- Job: join a sheet-metal cabinet to the chassis of a 115 kg floor machine, adjustable sideways so that welding errors don't matter.
- It runs in a square steel tube, 24 mm inside with 1 mm corner radii and 3 mm walls.
- Its outer end carries a 6 mm steel plate, square to it. Datum: that plate's inner face. In the set position the tube ends 10 mm from it.
- The tube's floor has a 13 mm hole, centred 50 mm from the datum, through which the position is locked from below.
- It must draw back 3 mm while the cabinet is lowered, then slide out until the plate touches the wall.
- Load: up to 410 N up or down at the plate, when someone leans on the handle.
- Damp, dusty sites; the chassis is painted.
- 240 a year.

The tube and the lock settle this part; strength hardly matters. With 410 N down and 13 mm from the tube's end to the plate's middle, the bending stress in a 22 mm square is 5,300 / 1,775 = 3 MPa. With 410 N up, only the lock holds the stub down, 53 mm from the plate's middle. The M8 hole leaves 14 mm of width there, so the stress is 21,730 / 1,129 = 19 MPa, still far below the steel's yield of about 225 MPa.

I saw it from 22 mm square S235 bar, which welds well to the plate. In the 24 mm bore that leaves 2 mm for paint and easy sliding. A tube section would be lighter but would have too little wall for a thread.

One M8 hole is tapped right through, 16 mm from the inner end. A screw from below pulls the stub down onto the tube's floor, so the play is gone once it is tight. The solid bar gives up to 22 mm of thread.

The length is 66 mm, so 56 mm stay inside the tube and the stub can't tilt much before it is locked. Sawing and one tapped hole are all the work it needs.

CAD program (build123d, mm):

```python
"""Mount stub. z = 0 is its inner end; the datum, the plate's inner face, is at z = 66. y is vertical."""

from build123d import *

CAB_HALF = 170
SHEET = 2
CAB_INSIDE = CAB_HALF - SHEET
PLATE_T = 6
STUB = 22
STUB_L = 66
LOCK_Y = 112
MOUNT_Y = CAB_INSIDE - PLATE_T
STUB_THREAD_Z = LOCK_Y - MOUNT_Y + STUB_L


def block(x0, x1, y0, y1, z0, z1, mode=Mode.ADD):
    with Locations(((x0 + x1) / 2, (y0 + y1) / 2, (z0 + z1) / 2)):
        Box(abs(x1 - x0), abs(y1 - y0), abs(z1 - z0), mode=mode)


def cross_bore(d, depth, starts, way):
    """Holes that run along way from the given points."""
    with Locations(*[Plane(p, z_dir=way) for p in starts]):
        Cylinder(d / 2, depth, align=(Align.CENTER, Align.CENTER, Align.MIN), mode=Mode.SUBTRACT)


with BuildPart() as p:
    block(-STUB / 2, STUB / 2, -STUB / 2, STUB / 2, 0, STUB_L)
    cross_bore(8, STUB, [(0, -STUB / 2, STUB_THREAD_Z)], (0, 1, 0))  # M8

result = p.part
```
